Each fork of a pallet truck ends in an open-bottomed steel channel, 180 mm wide outside with 6 mm walls, its upper corners bent to a radius of 8 mm inside, its top 85 mm and its lower edges 35 mm over the floor. A tip is to close it, lead it into pallet openings and shelter a forward-looking sensor. The sensor is 80 mm wide, 59 mm long and 24 mm high, with two M4 threads 56 mm apart in its top, 33 mm behind its front, and needs a free view ahead. The tip may reach up to 110 mm beyond the channel and has to survive the empty truck, 560 kg, running into a pallet block at 0.3 m/s. Yearly need: 400.

A knock of ½ x 560 x 0.3² = 25 J, again and again, rules out plastic. The shape tapers in plan and height, is hollow, and needs screw wells, which would take many bent and welded pieces. An investment casting in weldable steel gives it in one.

The shoe narrows from 180 to about 128 mm and drops from 85 to 74 mm at the point, so it finds the opening. Its 6 mm wall matches the channel. A plug reaches 12 mm into the channel with 0.5 mm of play and places the tip for welding, which is done warm.

The sensor hangs under a seat 66 mm over the floor, 15 mm behind the point, and looks out through a window in the front. Its screws go in from above, down two wells, so their heads stay below the surface. The underside is open and the sides lean 1°, so that the wax leaves its die. Only the two 4.5 mm holes are drilled.

The model, in CadQuery:

```python
"""Fork nose."""

import math
import cadquery as cq

CLEAR = {3: 3.4, 4: 4.5, 5: 5.5, 6: 6.6, 8: 9, 10: 11, 12: 13.5}  # ISO 273 medium


def tan(angle):
    return math.tan(math.radians(angle))


def pair(u, v=0):
    return [(-u, v), (u, v)]


def back(x, y, z):
    """A mounting face that looks toward the fork tips."""
    return cq.Plane((x, y, z), (-1, 0, 0), (0, 1, 0))


FORK_W = 180
FORK_T = 6
FORK_BEND = 8
FORK_TOP = 85
NOSE_L = 100
FORK_IN = FORK_W / 2 - FORK_T
NOSE_SENSOR_HOLES, NOSE_SENSOR_Y, NOSE_SENSOR_Z, NOSE_SEAT_T = pair(28), 52, 66, 4
NOSE_LOW, NOSE_TIP, NOSE_PLUG, NOSE_WALL, NOSE_DRAFT, NOSE_RAKE = 35, 74, 12, 6, 1, 4


def arch(y, low, high, top, r):
    """A symmetric outline at y, of half width low at its foot and high at its rounded top."""
    lean = math.atan2(low - high, top - NOSE_LOW)
    t = r / math.tan(math.pi / 4 + lean / 2)
    u, v = high + t * math.sin(lean), top - t * math.cos(lean)
    return (
        cq.Workplane(back(0, y, 0))
        .moveTo(low, NOSE_LOW)
        .lineTo(u, v)
        .tangentArcPoint((high - t, top), relative=False)
        .lineTo(t - high, top)
        .tangentArcPoint((-u, v), relative=False)
        .lineTo(-low, NOSE_LOW)
        .close()
    )


def spin(*profile):
    """Revolves a profile of (r, z) about each sensor hole."""
    turned = (
        cq.Workplane("XZ", origin=(0, NOSE_SENSOR_Y, NOSE_SENSOR_Z))
        .polyline(profile)
        .close()
        .revolve(360, (0, 0, 0), (0, 1, 0))
    )
    return [turned.translate((u, v, 0)) for u, v in NOSE_SENSOR_HOLES]


def nose_body(inset):
    """The nose and its plug as a solid, inset from the outer skin."""
    lean, rake = ((FORK_TOP - NOSE_LOW) * tan(angle) for angle in (NOSE_DRAFT, NOSE_RAKE))

    def section(y, half, top, r):
        return arch(y, half - inset, half - inset - lean, top - inset, r - inset)

    def between(y0, y1, slope):
        return (
            cq.Workplane("YZ")
            .polyline([(y0, NOSE_LOW), (y1, NOSE_LOW), (y1 - rake, FORK_TOP + 1), (y0 + slope, FORK_TOP + 1)])
            .close()
            .extrude(FORK_W, both=True)
        )

    sections = [
        section(y, half, top, FORK_T + FORK_BEND).val()
        for y, half, top in (
            (0, FORK_W / 2, FORK_TOP),
            (NOSE_L / 2, FORK_W / 2 - 7, FORK_TOP - 3),
            (NOSE_L, 64, NOSE_TIP),
        )
    ]
    point = (
        cq.Workplane(obj=cq.Solid.makeLoft(sections))
        .intersect(between(inset, NOSE_L - inset, lean))
        .faces(">Y")
        .edges("not <Z")
        .fillet(9 - inset)
    )
    return (
        section(-2 * NOSE_PLUG, FORK_IN - 0.5, FORK_TOP - FORK_T - 0.5, FORK_BEND)
        .extrude(2 * NOSE_PLUG + 20)
        .intersect(between(-NOSE_PLUG - inset, 20, rake))
        .union(point)
    )


def fork_nose_casting():
    """A steel shoe, open underneath; the sensor lies 15 behind its point."""
    body = nose_body(0)
    nose = body.cut(nose_body(NOSE_WALL))
    for well in spin((0, 0), (8, 0), (8.5, 20), (0, 20)):
        nose = nose.union(well.intersect(body))
    for well in spin((0, NOSE_SEAT_T), (4.5, NOSE_SEAT_T), (5, 20), (0, 20)):
        nose = nose.cut(well)
    return nose.cut(arch(NOSE_L - 14, 45, 43, NOSE_SENSOR_Z - 2, 5).extrude(14))


def make_fork_nose():
    holes = (
        cq.Workplane("XY", origin=(0, NOSE_SENSOR_Y, NOSE_SENSOR_Z))
        .pushPoints(NOSE_SENSOR_HOLES)
        .circle(CLEAR[4] / 2)
        .extrude(25, both=True)
    )
    return fork_nose_casting().cut(holes)


result = make_fork_nose()
```
